Job: join twelve stator coils in star and give the three supply leads somewhere to land. Only outline and drilling are wanted here. Datum: motor axis, y up, angles anticlockwise from the rear.

- 24 square pins of 0.45 mm stand at radius 16, every 15° starting at 7.5°. They reach 1.2 mm above the surface that the board rests on, and are soldered.
- Three turret posts, with 1 mm shanks and 1.6 mm collars, take the leads, which come down from a slot at the top (90°).
- Bare posts need at least 2.5 mm of air between them.
- The frame's bore is 35 mm. A 16.8 mm mandrel passes through the middle while resin is poured round the board.
- 2.9 A peak, 200 V supply.
- 20,000 a year.

A ring of FR4 replaces a dozen hand-made splices. At 0.8 mm thick it leaves 0.4 mm of each pin standing proud for the solder.

The outside is 34.3 mm, so 0.35 mm of resin fits between the board's edge and the earthed bore. The 19 mm hole leaves 1.1 mm of resin round the mandrel.

Pin holes are 1 mm. The pins measure 0.64 mm across their corners, so all 24 can find their holes together even when the wound teeth stand slightly off.

The posts go at radius 11.6, inside the ring of pins, at 75, 97.5 and 120°, close under the lead slot. Their centres are 2 × 11.6 × sin 11.25° = 4.5 mm apart, which leaves 2.9 mm between collars. Their holes are 1.2 mm for the 1 mm shanks.

The model, in CadQuery:

```python
"""Connection board."""

import math
import cadquery as cq

TEETH = 12
FIRST_TOOTH = 120
PIN_R = 16
PIN_ANGLE = 7.5
PIN_DRILL = 1
RING_BOARD_D, RING_BOARD_ID, RING_BOARD_T = 34.3, 19, 0.8
POST_R, POST_ANGLES = 11.6, {"U": 120, "W": 97.5, "V": 75}
POST_DRILL = 1.2


def polar(radius, angle):
    return radius * math.cos(math.radians(angle)), radius * math.sin(math.radians(angle))


def tooth_angles():
    return [FIRST_TOOTH + k * 360 / TEETH for k in range(TEETH)]


board = (
    cq.Workplane("XY")
    .circle(RING_BOARD_D / 2)
    .circle(RING_BOARD_ID / 2)
    .pushPoints([polar(PIN_R, a + way * PIN_ANGLE) for a in tooth_angles() for way in (-1, 1)])
    .circle(PIN_DRILL / 2)
    .pushPoints([polar(POST_R, a) for a in POST_ANGLES.values()])
    .circle(POST_DRILL / 2)
    .extrude(RING_BOARD_T)
)

result = board
```
